The servo's upper case: 20,000 a year. Heights start at the gear deck joint, x at mid-case, in mm.

The deck is 40.3×20.2, with a lip 38.08×17.98×1.3 and a 0.5 seal ring round it. Screws of 1.7 arrive from below at ±17.55, ±7.5, tips at 5.8. The bracket's face is at 3.5, with 4.5 holes on 48×10.

Hold to 0.04: a 3×1.6 bush at x -10 from 11.4, a 4×2.2 bush at -0.8 from 10.5, a 10×2.5 bearing at 10.1 from 11.9, with a 6×1 O-ring above on a 6 shaft. Below turn wheels of 16.05 (x -10, to 3.3), 14 (x -0.8, 9 to 11.3, its top recessed to 10.4 over the middle 9.6) and 17.4 (x 10.1, 3.6 to 8.6). The last carries a 2 mm pin, 6.2 out, top 11.9, to be stopped at ±95° from +x with 332 N. A 14.8×14.8×0.25 label lies on top, centred at x -4.7. The horn turns above 16.5; the bearing takes 440 N. Dusty.

Mounting, gear room, bearing seat and stops all meet in this part, so it is one PA6-GF30 moulding. Rim, register and seats are milled in one holding afterwards, because moulding alone won't keep the shafts within 0.04 mm.

The 17.4 mm wheel leaves little space for walls. Its room is 18.1 mm across at the joint, which leaves about 0.3 mm at the teeth and hollows the two screw bosses beside it, down to a wall of 0.8 mm. Each screw gets 4.4 mm of thread.

Ribs 0.8 mm thick tie the bearing housing to the bush bosses, and these to the side walls. The stop blocks grow out of roof and wall, and are hollowed so that the pin lands on a broad face: 332 N over 1.6 x 2.75 mm is 75 MPa. The ears are 2.5 mm thick, each with a sloping rib. The O-ring's gland opens at 20 degrees, so the ring goes in uncut.

The part in CadQuery (millimetres):

```python
"""Top cover. Stock is what the moulding has more on rim, register and seats."""

from math import cos, radians, sin, tan
import cadquery as cq

CASE_L, CASE_W, CASE_R = 40.3, 20.2, 1.3
BOTTOM_H, MIDDLE_H, DECK_H, COVER_H = 2.8, 15.5, 4.9, 14
MIDDLE_Z = BOTTOM_H
DECK_Z = MIDDLE_Z + MIDDLE_H
JOINT_Z = DECK_Z + DECK_H  # deck to top cover; all heights in the gearbox count from here
DRAFT, LEAST_DRAFT, SHUT_OFF = 1, 0.5, 5
LEAD_IN, SEAM = 0.3, 0.15
SCREW_INSET = 2.6
SCREW_D = 1.7
SCREW_L = 28
SCREW_PILOT_D = 1.45
SCREW_END_ROOM = 0.6
SCREW_X, SCREW_Y = CASE_L / 2 - SCREW_INSET, CASE_W / 2 - SCREW_INSET
LIP_R = 1.1
REGISTER_INSET, REGISTER_H, REGISTER_PLAY = 1.1, 1.3, 0.01
CENTRES, OUTPUT_CENTRES = 9.2, 10.9
OUTPUT_X = 10.1
CENTRE_X = OUTPUT_X - OUTPUT_CENTRES
MOTOR_X = CENTRE_X - CENTRES
END_PLAY = 0.1
CENTRE_BUSH_D, CENTRE_BUSH_L, CENTRE_BOSS_D = 4, 2.2, 7
FAR_BUSH_D = 3
FAR_BUSH_L = 1.6
FAR_BOSS_D = 5.2
GEAR1_Z, WHEEL1_T = 1, 0.7
PINION1_FACE = 1.9
DRUM_TOP_Z = 6
PINION_FACE = 5.3
STUB_L = 1.4
PINION3_Z = GEAR1_Z + WHEEL1_T + PINION1_FACE + END_PLAY
WHEEL3_Z = PINION3_Z + PINION_FACE
OUTPUT_Z = 2.7
SHOULDER_H = 9.2
PIN_D = 2
PIN_R = 6.2
STOP_ANGLE = 95
UPPER_BEARING_OUTSIDE, UPPER_BEARING_WIDTH = 10, 2.5
SLIP = 0.01
UPPER_BEARING_Z = OUTPUT_Z + SHOULDER_H
GLAND_D = 7.6
GLAND_H = 1.1
GLAND_LEAD_L, GLAND_LEAD_ANGLE = 0.6, 20  # the gland's mouth is wider than its ring, which goes in greased
CASE_GLAND_W = 0.62
CASE_GLAND_H = 0.38
COVER_WALL, ROOF_T, EDGE_R, BLEND_R = 1.2, 1.2, 0.3, 0.2
WALL_INSET, SKIRT_X = 0.1, 18.1  # under each ear a skirt stands proud of the wall
EAR_Z, EAR_T, EAR_SPAN, EAR_W, EAR_R = 3.5, 2.5, 53.2, 18.5, 1.5
MOUNT_X, MOUNT_Y, MOUNT_D, MOUNT_SLOT = 48, 10, 4.5, 2.8  # standard servo mount: four holes of 4.5 on 48 x 10
EAR_RIB_T, EAR_RIB_H, EAR_RIB_TOE = 1.1, 2, 0.3
LEDGE_Z, STEP_H, PAD_INSET, PAD_EDGE, STEP_R = 11.7, 0.5, 0.7, 0.8, 0.8
PAD_R = CASE_W / 2 - PAD_INSET
RAMP_FOOT_X, RAMP_TOP_X, RAMP_R = -15.2, -13.2, 0.8
BOSS_D, BOSS_H, BOSS_DRAFT, RING_D, RING_H, OUTPUT_HOLE_D = 14, 1.7, 5, 10.3, 0.4, 6.3
HOUSING_D, CORNER_BOSS_R, COVER_RIB_T, OUTPUT_ROOM_D = 12.4, 1.7, 0.8, 18.1
PROUD = 0.3  # the upper bearing and the far bush stand out of their bosses, which clear the stop pin and the 14 mm wheel
LUG_L, LUG_Y, LUG_Z, LUG_CORE_D, NEST_D, NEST_DEPTH = 4.4, 5.05, 9, 1.3, 2.2, 0.4
FAR_BUSH_Z = DRUM_TOP_Z + PINION_FACE + END_PLAY
CENTRE_BUSH_Z = WHEEL3_Z + STUB_L + END_PLAY
SCREW_BOSS_Z = REGISTER_H + END_PLAY
GLAND_Z = UPPER_BEARING_Z + UPPER_BEARING_WIDTH + END_PLAY
LABEL_X = -4.7
LABEL_L = 14.8
LABEL_W = 14.8
LABEL_R = 1
LABEL_SINK = 0.15
LABEL_PLAY = 0.1
FOOT_H = 1


def level(z):
    """A sketch plane at height z that faces up."""
    return cq.Workplane("XY", origin=(0, 0, z))


def polar(d, angle):
    return d / 2 * cos(radians(angle)), d / 2 * sin(radians(angle))


def rectangle(length, width, r=0):
    """A rectangle, its corners rounded if r is given."""
    outline = cq.Sketch().rect(length, width)
    return outline.vertices().fillet(r) if r else outline


def flared_block(length, width, height, draft, r=0):
    """A block from z = 0 upward that widens on its way."""
    flare = height * tan(radians(draft))
    foot = rectangle(length, width, r)
    head = rectangle(length + 2 * flare, width + 2 * flare, r + flare if r else 0)
    return cq.Workplane("XY").placeSketch(foot, head.moved(cq.Location((0, 0, height)))).loft()


def at_corners(body, x, y, z):
    """The body at (x, y, z) and mirrored into the other three corners."""
    return body.translate((x, y, z)).mirror("XZ", union=True).mirror("YZ", union=True)


def case_outline(z, inset, radius):
    """The case's outline drawn in by inset."""
    return level(z).placeSketch(rectangle(CASE_L - 2 * inset, CASE_W - 2 * inset, radius))


def pad_outline(z, r):
    """The label pad's outline: round about the output, straight to the ramp's foot."""
    return (
        level(z)
        .moveTo(RAMP_FOOT_X, -r)
        .lineTo(OUTPUT_X, -r)
        .threePointArc((OUTPUT_X + r, 0), (OUTPUT_X, r))
        .lineTo(RAMP_FOOT_X, r)
        .close()
    )


def half_section(*points):
    """A half section from (diameter, height) points, to be revolved about z."""
    return cq.Workplane("XZ").polyline([(d / 2, z) for d, z in points]).close()


def seat(d, depth, x, z, way, lead_in=LEAD_IN, stock=0):
    """A round seat with a lead-in, its mouth at (x, 0, z); way is 1 if it runs upward, -1 if downward. Stock stays on its wall and floor."""
    bore, floor = d - 2 * stock, way * (depth - stock)
    section = half_section((0, 0), (d + 2 * lead_in, 0), (bore, way * (lead_in + stock)), (bore, floor), (0, floor))
    return section.revolve(360, (0, 0, 0), (0, 1, 0)).translate((x, 0, z))


def screw_pilot(z, grip):
    """The hole in which a screw forms its thread, from z upward."""
    return seat(SCREW_PILOT_D, grip + SCREW_END_ROOM, 0, z, 1, (SCREW_D - SCREW_PILOT_D) / 2)


def moulded_room(z, inset, radius, corner_r, depth, draft):
    """A room from that height upward, its floor rounded into its walls, with a block left standing round each case screw."""
    side = 2 * (SCREW_INSET + corner_r)
    room = case_outline(z, inset, radius).extrude(depth, taper=draft).faces(">Z").edges().fillet(EDGE_R)
    return room.cut(at_corners(flared_block(side, side, depth, draft, corner_r), CASE_L / 2, CASE_W / 2, z))


def between_skirts(width, stock=0):
    """What lies under the ears' level and between the two skirts."""
    top_x = SKIRT_X + (EAR_Z + stock) * tan(radians(SHUT_OFF))
    return (
        cq.Workplane("XZ")
        .polyline([(-SKIRT_X, -stock), (SKIRT_X, -stock), (top_x, EAR_Z), (-top_x, EAR_Z)])
        .close()
        .extrude(width / 2, both=True)
    )


stock = 0

roof_z, pad_roof_z = LEDGE_Z - ROOF_T, COVER_H - ROOF_T
ear_top = EAR_Z + EAR_T

# A skirt under each ear, drafted downward, and the walls, drafted upward from the rim
skirts = (
    case_outline(0, 0, CASE_R)
    .extrude(EAR_Z + stock, taper=LEAST_DRAFT)
    .rotate((0, 0, 0), (1, 0, 0), 180)
    .translate((0, 0, EAR_Z))
    .cut(between_skirts(2 * CASE_W, stock))
)
walls = (
    case_outline(-stock, WALL_INSET, CASE_R)
    .extrude(LEDGE_Z + stock, taper=LEAST_DRAFT)
    .faces(">Z").edges().fillet(EDGE_R)
)
cover = walls.union(skirts)

# Label pad: round about the output, with a ramp down to a low step at the motor end
step_l = CASE_L / 2 - PAD_INSET
step = (
    level(LEDGE_Z)
    .placeSketch(rectangle(step_l, 2 * PAD_R, STEP_R))
    .extrude(STEP_H, taper=DRAFT)
    .faces(">Z").edges().fillet(BLEND_R)
    .translate((-step_l / 2, 0, 0))
)
ramp = (
    cq.Workplane("XZ")
    .polyline([
        (RAMP_FOOT_X, LEDGE_Z),
        (CASE_L, LEDGE_Z),
        (CASE_L, COVER_H),
        (RAMP_TOP_X, COVER_H),
        (RAMP_FOOT_X, LEDGE_Z + STEP_H),
    ])
    .close()
    .extrude(CASE_W / 2, both=True)
    .edges(cq.selectors.NearestToPointSelector((RAMP_TOP_X, 0, COVER_H))).fillet(RAMP_R)
)
pad = (
    pad_outline(LEDGE_Z, PAD_R)
    .extrude(COVER_H - LEDGE_Z, taper=DRAFT)
    .faces(">Z").edges("not <X").chamfer(PAD_EDGE)
    .intersect(ramp)
)
label = (
    level(COVER_H - LABEL_SINK)
    .placeSketch(rectangle(LABEL_L + 2 * LABEL_PLAY, LABEL_W + 2 * LABEL_PLAY, LABEL_R + LABEL_PLAY))
    .extrude(LABEL_SINK)
    .translate((LABEL_X, 0, 0))
)
cover = cover.union(step).union(pad).cut(label)

# Boss and ring round the output
for d, z, h in (BOSS_D, COVER_H, BOSS_H), (RING_D, COVER_H + BOSS_H, RING_H):
    cover = cover.union(
        level(z)
        .moveTo(OUTPUT_X, 0)
        .circle(d / 2)
        .extrude(h, taper=BOSS_DRAFT)
        .faces(">Z").edges().fillet(BLEND_R)
    )
cover = cover.edges(cq.selectors.NearestToPointSelector((OUTPUT_X, 0, COVER_H))).fillet(BLEND_R)

# Ears with their open holes, and a rib on each
mount = flared_block(EAR_SPAN - MOUNT_X, MOUNT_SLOT, EAR_T, DRAFT).translate(((EAR_SPAN - MOUNT_X) / 2, 0, 0))
mount = mount.union(cq.Solid.makeCone(MOUNT_D / 2, MOUNT_D / 2 + EAR_T * tan(radians(DRAFT)), EAR_T))
ears = (
    level(EAR_Z)
    .placeSketch(rectangle(EAR_SPAN, EAR_W, EAR_R))
    .extrude(EAR_T, taper=DRAFT)
    .cut(at_corners(mount, MOUNT_X / 2, MOUNT_Y / 2, EAR_Z))
    .faces(">Z").edges().fillet(BLEND_R)
)
toe, heel = EAR_SPAN / 2 - EDGE_R, CASE_L / 2 - EDGE_R
ribs = (
    cq.Workplane("XZ")
    .polyline([(heel, ear_top), (toe, ear_top), (toe, ear_top + EAR_RIB_TOE), (heel, ear_top + EAR_RIB_H)])
    .close()
    .extrude(EAR_RIB_T / 2, both=True)
    .edges("not (|X or |Y or |Z)").fillet(BLEND_R)
    .mirror("YZ", union=True)
)
cover = cover.union(ears).union(ribs)

# Gland of the case seal, register, and gear room, with a screw boss in each corner
gland_inset = REGISTER_INSET + REGISTER_PLAY - CASE_GLAND_W
cover = (
    cover
    .cut(case_outline(-stock, gland_inset + stock, LIP_R + CASE_GLAND_W).extrude(CASE_GLAND_H))
    .cut(case_outline(-stock, REGISTER_INSET + stock, LIP_R).extrude(SCREW_BOSS_Z + stock))
    .cut(moulded_room(SCREW_BOSS_Z, COVER_WALL, LIP_R, CORNER_BOSS_R, roof_z - SCREW_BOSS_Z, LEAST_DRAFT))
)
# The output wheel's room is round all the way, and hollows the two screw bosses beside it
cover = cover.cut(level(0).moveTo(OUTPUT_X, 0).circle(OUTPUT_ROOM_D / 2).extrude(LUG_Z, taper=LEAST_DRAFT))
pilot = screw_pilot(SCREW_BOSS_Z, FOOT_H + SCREW_L - JOINT_Z - SCREW_BOSS_Z)
cover = cover.cut(at_corners(pilot, SCREW_X, SCREW_Y, 0))
pad_room = (
    pad_outline(roof_z, PAD_R - ROOF_T)
    .extrude(pad_roof_z - roof_z, taper=DRAFT)
    .faces(">Z").edges("<X").chamfer(RAMP_TOP_X - RAMP_FOOT_X)
)
cover = cover.cut(pad_room)

# Bearing housing and bush bosses, tied to each other and, along the teeth's forces, to the side walls
housing_z, far_boss_z = UPPER_BEARING_Z + PROUD, FAR_BUSH_Z + PROUD
for x, d, z in (OUTPUT_X, HOUSING_D, housing_z), (CENTRE_X, CENTRE_BOSS_D, CENTRE_BUSH_Z), (MOTOR_X, FAR_BOSS_D, far_boss_z):
    cover = cover.union(level(z).moveTo(x, 0).circle(d / 2).extrude(pad_roof_z - z))
cover = cover.union(level(housing_z).rect(OUTPUT_X - MOTOR_X, COVER_RIB_T).extrude(pad_roof_z - housing_z))
for x in CENTRE_X, MOTOR_X:
    cover = cover.union(
        level(far_boss_z).moveTo(x, 0).rect(COVER_RIB_T, 2 * PAD_R - ROOF_T).extrude(pad_roof_z - far_boss_z)
    )

# Two stop blocks, grown into roof and side wall, cored, and hollowed to take the pin on a broad face
pin_x, pin_y = polar(2 * PIN_R, STOP_ANGLE)
nest_x, lug_w = OUTPUT_X + pin_x - PIN_D / 2, PAD_R - SEAM - LUG_Y
lug_x = nest_x + NEST_DEPTH - LUG_L / 2
nest = (
    level(LUG_Z)
    .moveTo(nest_x + NEST_D / 2, pin_y)
    .circle(NEST_D / 2)
    .extrude(pad_roof_z - LUG_Z, taper=LEAST_DRAFT)
)
lugs = (
    flared_block(LUG_L, lug_w, pad_roof_z - LUG_Z, LEAST_DRAFT)
    .translate((lug_x, LUG_Y + lug_w / 2, LUG_Z))
    .cut(nest)
    .mirror("XZ", union=True)
)
core_y = LUG_Y + (lug_w + LUG_CORE_D / 2) / 2
cores = (
    level(LUG_Z)
    .pushPoints([(lug_x, -core_y), (lug_x, core_y)])
    .circle(LUG_CORE_D / 2)
    .extrude(housing_z - LUG_Z)
)
cover = cover.union(lugs).cut(cores)

# Seats of the upper bearing, its seal and the two bushes
gland_lead = GLAND_LEAD_L + stock
gland_mouth_r = GLAND_D / 2 + gland_lead * tan(radians(GLAND_LEAD_ANGLE))
cover = (
    cover
    .cut(seat(UPPER_BEARING_OUTSIDE + SLIP, GLAND_Z - housing_z, OUTPUT_X, housing_z, 1, stock=stock))
    .cut(level(GLAND_Z - stock).moveTo(OUTPUT_X, 0).circle(gland_mouth_r).extrude(gland_lead, taper=GLAND_LEAD_ANGLE))
    .cut(level(GLAND_Z).moveTo(OUTPUT_X, 0).circle(GLAND_D / 2).extrude(GLAND_H))
    .cut(level(GLAND_Z).moveTo(OUTPUT_X, 0).circle(OUTPUT_HOLE_D / 2).extrude(COVER_H))
    .cut(seat(CENTRE_BUSH_D, CENTRE_BUSH_L, CENTRE_X, CENTRE_BUSH_Z, 1, stock=stock))
    .cut(seat(FAR_BUSH_D, FAR_BUSH_L - PROUD, MOTOR_X, far_boss_z, 1, stock=stock))
)

result = cover
```
